A withdrawable 12 kV breaker reaches the cubicle's contacts through six of these conductors, each carrying a ring of spring-loaded fingers. Distances are from the face of the pole's terminal.

- Terminal: a flat copper face 44 mm across, with a central M12 thread 24 deep.
- Fingers: they grip a 39 mm seat from 160 to 167 mm out. Behind it they reach back to 150, on a 48 mm bore. They must stay on when the truck is racked out. The disc that spaces them has a 38 mm bore and begins at 170.75, so the arm must end short of it.
- Racking in pushes the fingers toward the pole with up to 900 N.
- Insulating sleeve: its end wall has a 40.4 mm hole and an outer face at 138. It must be held against the pole through a 4 mm O-ring. Beyond the wall its bore is 73.
- 630 A; 25 kA for 4 s. At 63 kA peak the next phase, 210 away, pushes sideways with about 680 N.
- Keep weight off the truck.
- Make 7,200 a year.

One M12 bolt inside the arm holds everything. The arm is 40 mm in diameter over most of its length, with a 30 mm bore, which lets in the bolt and its 29 mm washer and saves 1 kg of copper. The smallest section, at the finger seat, is still 488 mm², or 1.3 A/mm².

The bolt bears on a 13 mm floor. At 70 N m it pulls with about 70/(0.2 x 0.012) = 29 kN. The end is relieved by 0.5 mm inside 24 mm, so only the outer rim seats. Tipping the arm on that rim takes 29 kN x 20 mm = 580 N m; the fault force gives about 60.

A 48 mm collar stands 3.2 mm from the sleeve's wall and squeezes the O-ring by 0.8. The sleeve is held without a hard stop that could spoil the copper joint.

A square 45 mm shoulder takes the fingers' thrust, and a 41 mm bead at the tip keeps them on. All of it is round, so the arm is turned and drilled from bar, then silvered for its contact faces.

The model, in CadQuery:

```python
"""Contact arm. Only the rim of its end seats hard, under a bolt tightened to 70 N m; the collar holds the sleeve through an O-ring.

A square shoulder takes the tulip's thrust as the truck is racked in, and a bead keeps the tulip on as it is racked out."""

import cadquery as cq

TERMINAL_Y = -88
SLEEVE_WALL_AT = 138
ARM_D, ARM_BORE, ARM_L, ARM_FLOOR, ARM_COLLAR = 40, 30, 170, 13, (48, 5)
ARM_RELIEF, ARM_SHOULDER_D, ARM_BEAD_D, HEEL_PLAY = (24, 0.5), 45, 41, 0.5
SLEEVE_CORD, SLEEVE_SQUEEZE = 4, 0.8  # the O-ring between collar and sleeve
ARM_COLLAR_AT = SLEEVE_WALL_AT + SLEEVE_CORD - SLEEVE_SQUEEZE
TULIP_Y = -266
TULIP_SEAT_D = 39
FINGER_LAND = (11, 18)
CLEAR = {3: 3.4, 4: 4.5, 5: 5.5, 6: 6.6, 8: 9, 10: 11, 12: 13}  # ISO 273


r, groove, shoulder, bead, bore = (d / 2 for d in (ARM_D, TULIP_SEAT_D, ARM_SHOULDER_D, ARM_BEAD_D, ARM_BORE))
collar, near, far = ARM_COLLAR[0] / 2, ARM_COLLAR_AT, ARM_COLLAR_AT + ARM_COLLAR[1]
toe, heel = (TERMINAL_Y - TULIP_Y - land - HEEL_PLAY for land in FINGER_LAND)

arm = (
    cq.Workplane("XZ")
    .moveTo(0, 0)
    .lineTo(r, 0)
    .lineTo(r, near)
    .lineTo(collar, near)
    .lineTo(collar, far - 1)
    .tangentArcPoint((collar - 1, far), relative=False)
    .lineTo(shoulder, far)
    .lineTo(shoulder, heel)
    .lineTo(groove, heel)
    .lineTo(groove, toe)
    .lineTo(bead, toe + 1.3)
    .lineTo(bead, ARM_L - 1)
    .tangentArcPoint((bead - 1, ARM_L), relative=False)
    .lineTo(bore, ARM_L)
    .lineTo(bore, ARM_FLOOR)
    .lineTo(0, ARM_FLOOR)
    .close()
    .revolve(360, (0, 0), (0, 1))
)
relief = cq.Workplane("XY").circle(ARM_RELIEF[0] / 2).extrude(ARM_RELIEF[1])
bolt_hole = cq.Workplane("XY").circle(CLEAR[12] / 2).extrude(ARM_FLOOR)

result = arm.cut(relief).cut(bolt_hole)
```
